The rear of a juicer's barrel is closed by a part that also carries the auger's bush. It is removed for rinsing after every use, by hand.

Datum: z = 0 at the face against the gasket, +z away from the barrel.
- Barrel: end face at z = -3.2; 48 mm bore to a stop at z = -5.7; then 44.8 mm bore to z = -8.5.
- A loose strainer lies on the barrel's floor, its upper face at radius 22.3, ending at z = -6.1; it must be kept down.
- Gasket: 54 x 47.9, 4 thick, to be squeezed 15 to 30%.
- Two M5 eye screws at ±36 that stay in the barrel, with 10 mm washers; their eyes sweep a radius of 7.5.
- Bush: outside 20.6 at z = -8.2, tapering to 19.75 at 32.5; front flange 28 across; two keys 3.4 wide, 25 across, 4 long.
- Crank hub starts at z = 33.3.
- Thrust 1,000 N toward +z.
- Wet, acidic juice.
- 20,000 a year.

Because the screws stay in the barrel, the cover needs open slots. Each of its two ears has a hook 6 mm wide that follows a 30° arc at radius 36. Slacken the screws, twist, and the cover comes off. The flange is 54 mm across, which leaves 1.5 mm to the eyes in any position.

It is investment cast in 304 and polished. The hooks are open along the die's pull, so they need no slides. Face, spigot, pilot and bush seat are turned in one chucking, so the bush runs true to the barrel.

The 47.9 mm spigot is 5.7 mm long and bottoms on the stop. That holds the cover square and sets the gasket at 3.2 mm, a squeeze of 20%. A 44.2 mm pilot reaches 2.5 mm further and keeps the strainer's tail down.

The bush's seat starts at 20.5 mm, 0.1 mm under the bush, and narrows with it. Two slots 4 mm wide take the keys. The cover reaches back to z = 32, for a long bearing.

The part in CadQuery (millimetres):

```python
"""Cover."""

import math
import cadquery as cq

REAR_X = 33.5
LUG_Y = 36
REGISTER_D = 48
REGISTER_L = 2.5
STOP_X = REAR_X - REGISTER_L  # the spigot bottoms here, metal on metal, which holds the cover square
GASKET_GAP = 3.2
COVER_X = REAR_X + GASKET_GAP
FLANGE_D, FLANGE_T, COVER_CONE_D, COVER_CONE_L, NECK_D, COVER_L = 54, 6, 37, 15, 25, 32
EAR_Y, EAR_ROOT, EAR_TIP = LUG_Y + 8, 10, 8
HOOK_W, HOOK_ARC = 6, 30  # slots that let the cover twist off its slackened screws
SPIGOT_D, SPIGOT_L, SPIGOT_EDGE = REGISTER_D - 0.1, COVER_X - STOP_X, 0.4
PILOT_D, PILOT_L = 44.2, 2.5  # reaches into the bore, and keeps the screen's tail on its bed
FRONT_L = SPIGOT_L + PILOT_L
BUSH_SEAT = 20.5
BUSH_DRAFT = 0.6
KEY_SLOTS = (4, 26, 5)


def seat_r(depth):
    """The bush's seat in the cover narrows with the bush's draft."""
    return BUSH_SEAT / 2 - depth * math.tan(math.radians(BUSH_DRAFT))


def polar(r, angle):
    return r * math.cos(math.radians(angle)), r * math.sin(math.radians(angle))


def rims(body, *at):
    """The round edges about Z at the given (radius, z)."""
    return body.edges("%CIRCLE").filter(
        lambda e: any(math.hypot(e.radius() - r, e.Center().z - z) < 0.01 for r, z in at)
    )


def cover_outside(stock=0):
    """With stock on pilot, spigot and sealing face."""
    pilot, spigot, cone_z = PILOT_D / 2 + stock, SPIGOT_D / 2 + stock, FLANGE_T + COVER_CONE_L
    base = cq.Workplane("XY").workplane(offset=-stock)
    inner, outer = LUG_Y - HOOK_W / 2, LUG_Y + HOOK_W / 2
    hook = (
        base.moveTo(0, -outer)
        .threePointArc((HOOK_W / 2, -LUG_Y), (0, -inner))
        .threePointArc(polar(inner, 270 - HOOK_ARC / 2), polar(inner, 270 - HOOK_ARC))
        .lineTo(*polar(outer, 270 - HOOK_ARC))
        .threePointArc(polar(outer, 270 - HOOK_ARC / 2), (0, -outer))
        .close()
        .extrude(FLANGE_T + stock)
    )
    ear = (
        base.polyline([(EAR_ROOT, 0), (-EAR_TIP, 0), (-EAR_TIP, -EAR_Y), (EAR_ROOT, -EAR_Y)])
        .close()
        .extrude(FLANGE_T + stock)
        .edges("|Z and <X and <Y").fillet(4)
        .edges("|Z and >X and <Y").fillet(1.5)
        .cut(hook)
    )
    flange = (
        base.circle(FLANGE_D / 2)
        .extrude(FLANGE_T + stock)
        .union(ear)
        .union(ear.rotate((0, 0, 0), (0, 0, 1), 180))
    )
    # where the ears' sides meet the round flange
    flange = (
        flange.edges("|Z")
        .filter(lambda e: abs(math.hypot(e.Center().x, e.Center().y) - FLANGE_D / 2) < 0.01 and abs(e.Center().y) > 1)
        .fillet(1.2)
        .faces(">Z").edges().fillet(0.8)
    )
    boss = (
        cq.Workplane("XZ")
        .polyline([
            (0, -FRONT_L - stock), (pilot, -FRONT_L - stock), (pilot, -SPIGOT_L - stock), (spigot, -SPIGOT_L - stock), (spigot, FLANGE_T),
            (COVER_CONE_D / 2, FLANGE_T), (NECK_D / 2, cone_z), (NECK_D / 2, COVER_L), (0, COVER_L),
        ])
        .close()
        .revolve(360, (0, 0, 0), (0, 1, 0))
    )
    boss = rims(boss, (COVER_CONE_D / 2, FLANGE_T), (NECK_D / 2, cone_z)).fillet(1.5)
    boss = rims(boss, (NECK_D / 2, COVER_L)).fillet(0.8)
    boss = rims(boss, (pilot, -FRONT_L - stock), (spigot, -SPIGOT_L - stock)).chamfer(SPIGOT_EDGE)
    return flange.union(boss)


def bush_seat(stock=0):
    return cq.Workplane(obj=cq.Solid.makeCone(
        seat_r(0) - stock, seat_r(FRONT_L + COVER_L) - stock, stock + FRONT_L + COVER_L,
        pnt=cq.Vector(0, 0, -FRONT_L - stock), dir=cq.Vector(0, 0, 1),
    ))


def key_slots(stock=0):
    return (
        cq.Workplane("XY")
        .workplane(offset=-FRONT_L - stock)
        .box(KEY_SLOTS[0], KEY_SLOTS[1], KEY_SLOTS[2] + stock, centered=(True, True, False))
        .edges("|Z").fillet(0.8)
    )


cover = cover_outside().cut(bush_seat())
cover = rims(cover, (seat_r(0), -FRONT_L)).chamfer(0.5)
cover = cover.cut(key_slots())

result = cover
```
